A small DC motor in a toy drives its gear train through this part. We fit one per toy, 100,000 a year.

Distances are from the motor's front face, along the shaft. The shaft is 2 mm across, knurled from about 2.4 to 5.1 mm, and ends at 9.4 mm. The motor's nose ends at 1.7 mm. The driven wheel has 30 teeth, module 0.5, 20° pressure angle and a profile shift of -0.45; it lies from 3 to 5 mm, 9.7 mm off the shaft's axis, and must turn 3 in 10.

A second wheel of 15.55 mm tip diameter, also 9.7 mm off axis, lies from 6.6 to 8.8 mm beside the shaft and must not be touched. A plate closes the room at 13 mm.

Speed is 12,000 rpm, and torque is 0.7 mN m, or about 2.7 mN m at a stall. Assembly presses the part on without a gauge, and it must never slip.

The ratio gives nine teeth. So few would be undercut, and a profile shift of +0.45 thickens their roots and matches the wheel. Stall force is 2.7/2.25 = 1.2 N, a few MPa on a tooth. Injection-moulded acetal takes that and runs quietly on the wheel.

The teeth run from 2.4 to 5.3 mm, a little past the wheel on both sides. They can't go on along the shaft: the second wheel's rim comes within 1.9 mm of the axis, and the tooth tips are at 2.9 mm. So a plain hub, 3.4 mm across, carries on past it with about 0.2 mm to spare.

The bore is 1.98 mm, a press fit that the shaft's knurl bites into. It is 7 mm deep and shut by a 0.8 mm end. The press stops when that end meets the shaft, which sets the depth without a gauge.

The model, in CadQuery:

```python
"""Pinion. Its hub passes the second gear's wheel, and is shut at the end, so that the press stops at the right depth.
The motor's front face lies at z = 19, and its shaft points to -z."""

import math
import cadquery as cq

DRAFT = 0.6
MODULE, STAGES, SHIFT, BACKLASH, TIP_RELIEF = 0.5, ((9, 30), (9, 30), (10, 36)), 0.45, 0.1, 0.05
PINION_Z = (13.7, 16.6)
PINION_HUB, PINION_FLOOR = 3.4, 0.8  # the pinion's bore is blind, and stops on the shaft's end
GRIP = 0.02
LEAD_IN = 0.2
BULKHEAD = (17.6, 19)
SHAFT_D = 2
SHAFT_L = 9.4
SHAFT_END = BULKHEAD[1] - SHAFT_L


def toothed(plane, teeth, shift):
    """An involute spur gear's outline, 20 degrees, one tooth on +X."""
    pressure, pitch = math.radians(20), MODULE * teeth / 2
    base, root, tip = pitch * math.cos(pressure), pitch - MODULE * (1.25 - shift), pitch + MODULE * (1 + shift) - TIP_RELIEF * (shift > 0)
    involute = lambda angle: math.tan(angle) - angle
    thick = MODULE * (math.pi / 2 + 2 * shift * math.tan(pressure)) - BACKLASH / 2
    half = lambda r: thick / (2 * pitch) + involute(pressure) - involute(math.acos(min(base / r, 1)))
    radii = [root] + [max(base, root) + (tip - max(base, root)) * k / 4 for k in range(1, 5)]
    polar = lambda r, angle: (r * math.cos(angle), r * math.sin(angle))
    step = math.tau / teeth
    outline = plane.moveTo(*polar(root, -half(root)))
    for at in (k * step for k in range(teeth)):
        rising, falling = [polar(r, at - half(r)) for r in radii], [polar(r, at + half(r)) for r in radii[::-1]]
        if at > 0:
            outline = outline.lineTo(*rising[0])
        outline = (
            outline.spline(rising[1:], includeCurrent=True)
            .lineTo(*falling[0])
            .spline(falling[1:], includeCurrent=True)
        )
    return outline.close()


gear = toothed(cq.Workplane("XY", origin=(0, 0, PINION_Z[0])), STAGES[0][0], SHIFT).extrude(PINION_Z[1] - PINION_Z[0])

hub_end = SHAFT_END - PINION_FLOOR
hub_r = PINION_HUB / 2
end_r = hub_r - (PINION_Z[0] - hub_end) * math.tan(math.radians(DRAFT))
hub = (
    cq.Workplane("XZ")
    .polyline([(0, hub_end), (end_r, hub_end), (hub_r, PINION_Z[0]), (0, PINION_Z[0])])
    .close()
    .revolve(360, (0, 0, 0), (0, 1, 0))
    .faces("<Z")
    .edges()
    .chamfer(LEAD_IN)
)

# A hole with a chamfered mouth
bore_r = (SHAFT_D - GRIP) / 2
bore = (
    cq.Workplane("XZ")
    .polyline([
        (0, PINION_Z[1]),
        (bore_r + LEAD_IN, PINION_Z[1]),
        (bore_r, PINION_Z[1] - LEAD_IN),
        (bore_r, SHAFT_END),
        (0, SHAFT_END),
    ])
    .close()
    .revolve(360, (0, 0, 0), (0, 1, 0))
)

result = gear.union(hub).cut(bore)
```
